The long faces of a sideboard's base need a decorative covering that shows no seam between rail and feet. The rail is 1688 long. Measured up from the soles, it runs from 48 to 96, with its edges eased to 0.5. At each end a foot 70 wide and 96 high stands flush with it, its outer side curved and its inner side hollowed. Above the rail a waist stands 20 back and carries its own 0.5 covering, so the ledge shows from above. Another covering follows the curved side of each foot and laps the edge of this one, with 0.5 allowed for the thickness. People will wipe the base with a damp cloth. The maker has one person who hangs cloth. Front and rear are alike, so 400 are needed a year.

One piece of paper-backed grasscloth, 0.5 thick and 1828 long, runs across the rail and both feet, so nothing interrupts the face at their joints. It is cut flat, pasted on damp and lacquered in place, which seals its edges against wiping.

Over the rail's length it folds back 19.5 on the ledge, up to the face of the waist's covering, and 15 under the rail, where the raw edge is out of sight. The eased arrises give both folds a radius.

On the feet it is cut to their outline and not turned. Folding it round the curves would need many snips, and the covering on the curved side hides that edge anyway. The fibres run upright.

The model, in CadQuery:

```python
"""Apron cloth. Covers a long rail and the faces of its two feet."""

import cadquery as cq

CLOTH = 0.5  # thickness, and the radius to which the wood is sanded under a fold
TURN_IN = 15  # pasted round an edge, out of sight
BASE_W = 1828
FOOT_W = 70
FOOT_H = 96
BULGE, SHOULDER_R, HEEL_R = 32, 20, 8
CURL_X, CURL_R, TOE_X, TOE_R = 15, 14, 13, 1
CROWN = 2  # upright flat, halfway up the bulge
RAIL_H = 48
WAIST_IN = 20
RAIL_L = BASE_W - 2 * FOOT_W

under = FOOT_H - RAIL_H
toe = under - 2 * CURL_R
rise = (FOOT_H - CROWN) / 2
bulge_r = (BULGE**2 + rise**2) / (2 * BULGE)  # upright where it meets the crown

# Face of a foot, outward from its joint with the long rail
foot = (
    cq.Workplane("XZ")
    .moveTo(FOOT_W, rise)
    .lineTo(FOOT_W, rise + CROWN)
    .radiusArc((FOOT_W - BULGE, FOOT_H), -bulge_r)
    .lineTo(0, FOOT_H)
    .lineTo(0, under)
    .lineTo(CURL_X, under)
    .threePointArc((CURL_X + CURL_R, under - CURL_R), (CURL_X, toe))
    .lineTo(TOE_X, toe)
    .lineTo(TOE_X, 0)
    .lineTo(FOOT_W - BULGE, 0)
    .radiusArc((FOOT_W, rise), -bulge_r)
    .close()
    .extrude(CLOTH)
)
for x, z, radius in (
    (TOE_X, toe, TOE_R),
    (TOE_X, 0, TOE_R),
    (FOOT_W - BULGE, FOOT_H, SHOULDER_R),
    (FOOT_W - BULGE, 0, HEEL_R),
):
    foot = foot.edges(cq.selectors.NearestToPointSelector((x, -CLOTH / 2, z))).fillet(radius)
foot = foot.translate((RAIL_L / 2, 0, 0))

# Band of cloth folded round the long rail
band = (
    cq.Workplane("YZ")
    .moveTo(WAIST_IN - CLOTH, FOOT_H)
    .lineTo(CLOTH, FOOT_H)
    .tangentArcPoint((-CLOTH, -CLOTH))
    .lineTo(0, under + CLOTH)
    .tangentArcPoint((CLOTH, -CLOTH))
    .lineTo(TURN_IN, under)
    .lineTo(TURN_IN, under - CLOTH)
    .lineTo(CLOTH, under - CLOTH)
    .tangentArcPoint((-2 * CLOTH, 2 * CLOTH))
    .lineTo(-CLOTH, FOOT_H - CLOTH)
    .tangentArcPoint((2 * CLOTH, 2 * CLOTH))
    .lineTo(WAIST_IN - CLOTH, FOOT_H + CLOTH)
    .close()
    .extrude(RAIL_L / 2, both=True)
)

result = band.union(foot).union(foot.mirror("YZ"))
```
